A robot's forearm roll is driven by a toothed belt, and its wires run through the middle of the driven shaft. You have the pulley on that shaft.

From the shaft's end face: the shaft is 34 mm outside and 21 mm inside, with six M3 threads, 4.5 mm deep, on a 27.5 mm circle. A tube, 19 mm outside, passes through at another speed and must not be touched. The belt is HTD 3M, 9 mm wide, and its middle runs 4.5 mm beyond the end face. The motor's pulley has 44 teeth and flanges, and the two must turn at the same speed, up to 3,000 rpm. Peak torque is 1 N m. The drive is closed in. We build 300 a year.

Equal speed means 44 teeth. Bought 3M pulley bar already has them, so the piece is sawn from 6061 bar, faced, bored and drilled, with no tooth cutting.

The bore is 21 mm, like the shaft's, which leaves 1 mm round the inner tube. A recess of 34 mm, 2 mm deep, fits over the shaft's end and centres the pulley, so the six M3 screws only clamp. Under the tooth gaps 2.3 mm of metal remains round that recess.

The pulley is 14 mm wide and reaches 12 mm beyond the shaft's end. The 9 mm belt then has 3 mm spare on one side and 2 on the other. It has no flanges, since the motor's pulley guides the belt. The belt's pull is small: 1 / 0.021 = 48 N.

CAD program (CadQuery, mm):

```python
"""Hollow pulley. z = 0 is the outer face, under the screws' heads; the shaft's end face lies at z = 12, and the shaft beyond it."""

import math
import cadquery as cq

LEAD_IN = 0.5
CLEARANCE = {3: 3.4, 4: 4.5, 5: 5.5, 6: 6.6, 8: 9, 10: 11, 12: 13.5, 16: 18}
J4_INPUT = 34
J4_INPUT_CIRCLE = 27.5
J4_HOLLOW = 21
BELT_PITCH = 3
BELT_LAND = 0.38
GROOVE_DEPTH, GROOVE_R, TIP_R, TIP_OFFSET = 1.28, 0.9, 0.3, 1.25  # its pulleys' tooth gap, ISO 13050
J4_TEETH = 44


def polar(r, angle):
    return r * math.cos(math.radians(angle)), r * math.sin(math.radians(angle))


def pulley_r(teeth):
    return teeth * BELT_PITCH / math.tau - BELT_LAND


def tooth_gap(teeth):
    """The points of one gap about +x, anticlockwise: a hollow between two tip radii."""
    r = pulley_r(teeth)
    tip = math.degrees(math.asin(TIP_OFFSET / (r - TIP_R)))
    x, y = polar(r - TIP_R, -tip)
    groove = r - GROOVE_DEPTH + GROOVE_R
    land = -180 / teeth
    flank = math.degrees(math.atan2(-y, groove - x) - math.acos((TIP_R + GROOVE_R) / math.hypot(groove - x, y)))
    half = []
    for angle in (land, (land + flank) / 2, flank):
        dx, dy = polar(TIP_R, angle)
        half.append((x + dx, y + dy))
    dx, dy = polar(GROOVE_R, flank)
    half.append((groove - dx, -dy))
    return half + [(r - GROOVE_DEPTH, 0)] + [(px, -py) for px, py in reversed(half)]


def pulley_teeth(teeth):
    """HTD teeth as a closed outline."""
    gaps = [
        [polar(math.hypot(x, y), math.degrees(math.atan2(y, x)) + 90 + 360 * (k + 0.5) / teeth) for x, y in tooth_gap(teeth)]
        for k in range(teeth)
    ]
    profile = cq.Workplane("XY").moveTo(*gaps[-1][-1])
    for p in gaps:
        profile = (
            profile.lineTo(*p[0])
            .threePointArc(p[1], p[2])
            .lineTo(*p[3])
            .threePointArc(p[4], p[5])
            .lineTo(*p[6])
            .threePointArc(p[7], p[8])
        )
    return profile.close()


HOLLOW_PULLEY_W = 14

pulley = (
    pulley_teeth(J4_TEETH)
    .extrude(HOLLOW_PULLEY_W)
    .faces(">Z")
    .workplane(origin=(0, 0, HOLLOW_PULLEY_W))
    .cboreHole(J4_HOLLOW, J4_INPUT, 2)
)
# the bore's and the recess's mouths
pulley = pulley.faces("<Z").edges(cq.selectors.RadiusNthSelector(-1)).chamfer(LEAD_IN)
pulley = pulley.faces(">Z").edges(cq.selectors.RadiusNthSelector(-1)).chamfer(LEAD_IN)
# screws
pulley = (
    pulley.faces("<Z")
    .workplane(origin=(0, 0, 0))
    .polarArray(J4_INPUT_CIRCLE / 2, 0, 360, 6)
    .hole(CLEARANCE[3])
)

result = pulley
```
